On the back of a right wrist, this part carries a circuit board and takes the wrist strap. Measure from the centre of the board's hole pattern, on the part's skin side, with y toward the fingers. The board has four 3.2 mm holes on 50 by 61 mm for M3 countersunk screws; the front two have their heads on the skin side, and the rear two come up through a tray below. A battery cell 34 mm wide and 5 mm thick lies in that tray from y = -44.5 to y = 7, with its top 2 mm above the datum face, and needs 0.5 mm to swell. In front of the cell, from y = 7.5 to y = 11.5, a wall of the tray 37 mm wide stands 3.5 mm above the datum face. The strap, 25 by 1.5 mm, is centred at y = 11.5 and pulls 70 N toward the skin at each side. The wrist reaches up to 34 mm from the middle. Ten are needed a year.

Ten a year suits printing in PLA. The part is a flat 4 mm plate, 61 by 73 mm, with a 39 by 52 mm window over the cell. It prints on its board side, so the hollow for the cell lies open.

That hollow is 35 mm wide and 2.5 mm deep under the rear bar: 2 mm for the cell and 0.5 mm for swelling. It leaves 1.5 mm of bar above.

Ears bring the width to 78 mm. Each slot is 5 by 28 mm, and its outer edge lies 35.5 mm from the middle, so a 1.5 mm strap runs straight down the side of the wrist. The strap turns over a bar 3.5 mm wide. As a simple beam, loaded over the strap's 25 mm, it sees 70 × (2 × 28 − 25) / 8 = 271 N mm, or about 30 MPa, which PLA bears along its layers if the bar is printed solid.

The front holes are countersunk from the skin side. The rear ones are plain, since their heads sit in the tray.

CAD program (CadQuery, mm):

```python
"""Control frame."""

import cadquery as cq

FRAME_T, FRAME_Y = 4, -24.1  # thickness; level of the skin side from the forearm's axis, positive toward the palm (the part itself is drawn with its skin side at z = 0)
BOARD_HOLES = (50, 61)
M3_CLEAR, M3_SINK = 3.4, 6.8
CONTROL_W, CONTROL_L, CONTROL_R, CONTROL_WINDOW = 61, 73, 3, (39, 52)
EARS = {
    "left": {"over": 82, "middle": 32, "length": 34, "slot_w": 5},
    "right": {"over": 78, "middle": 11.5, "length": 36, "slot_w": 5},
}
EAR_BAR, SLOT_L = 3.5, 26
CELL_T = 5
CELL_W = 34
CELL_L = 51.5
TRAY_H = 5
TRAY_FLOOR = 2
CELL_PLAY, CELL_SWELL = 0.5, 0.5
CELL_Y = FRAME_Y + TRAY_H - TRAY_FLOOR  # level of the cell's skin side, measured like FRAME_Y
CELL_RELIEF = FRAME_Y - CELL_Y + CELL_T + CELL_SWELL  # by which the frame's rear bar is hollowed over it


def board_holes():
    return [(i * BOARD_HOLES[0] / 2, j * BOARD_HOLES[1] / 2) for i in (-1, 1) for j in (-1, 1)]


def slot_places(ears):
    return [(i * (ears["over"] / 2 - EAR_BAR - ears["slot_w"] / 2), ears["middle"]) for i in (-1, 1)]


def cell_relief():
    """The room for the cell and its swelling under a frame's rear bar."""
    return (
        cq.Workplane("XY")
        .box(CELL_W + 2 * CELL_PLAY, CELL_L, CELL_RELIEF, centered=(True, False, False))
        .translate((0, -CELL_L, 0))
    )


ears = EARS["right"]
slots = (
    cq.Workplane("XY")
    .pushPoints(slot_places(ears))
    .rect(ears["slot_w"], SLOT_L + 2)
    .extrude(FRAME_T)
    .edges("|Z")
    .fillet(2)
)
frame = (
    cq.Workplane("XY")
    .rect(CONTROL_W, CONTROL_L)
    .extrude(FRAME_T)
    .union(cq.Workplane("XY").center(0, ears["middle"]).rect(ears["over"], ears["length"]).extrude(FRAME_T))
    .edges("|Z")
    .fillet(CONTROL_R)
    .cut(cq.Workplane("XY").rect(*CONTROL_WINDOW).extrude(FRAME_T))
    .cut(slots)
    .faces("<Z")
    .edges()
    .chamfer(0.4)
    .cut(cell_relief())
)
# seen from the skin side, y runs the other way
frame = (
    frame.faces("<Z")
    .workplane(origin=(0, 0, 0))
    .pushPoints([(x, -y) for x, y in board_holes() if y > 0])
    .cskHole(M3_CLEAR, M3_SINK, 90)
)
frame = (
    frame.faces(">Z")
    .workplane(origin=(0, 0, 0))
    .pushPoints([(x, y) for x, y in board_holes() if y < 0])
    .hole(M3_CLEAR)
)

result = frame
```
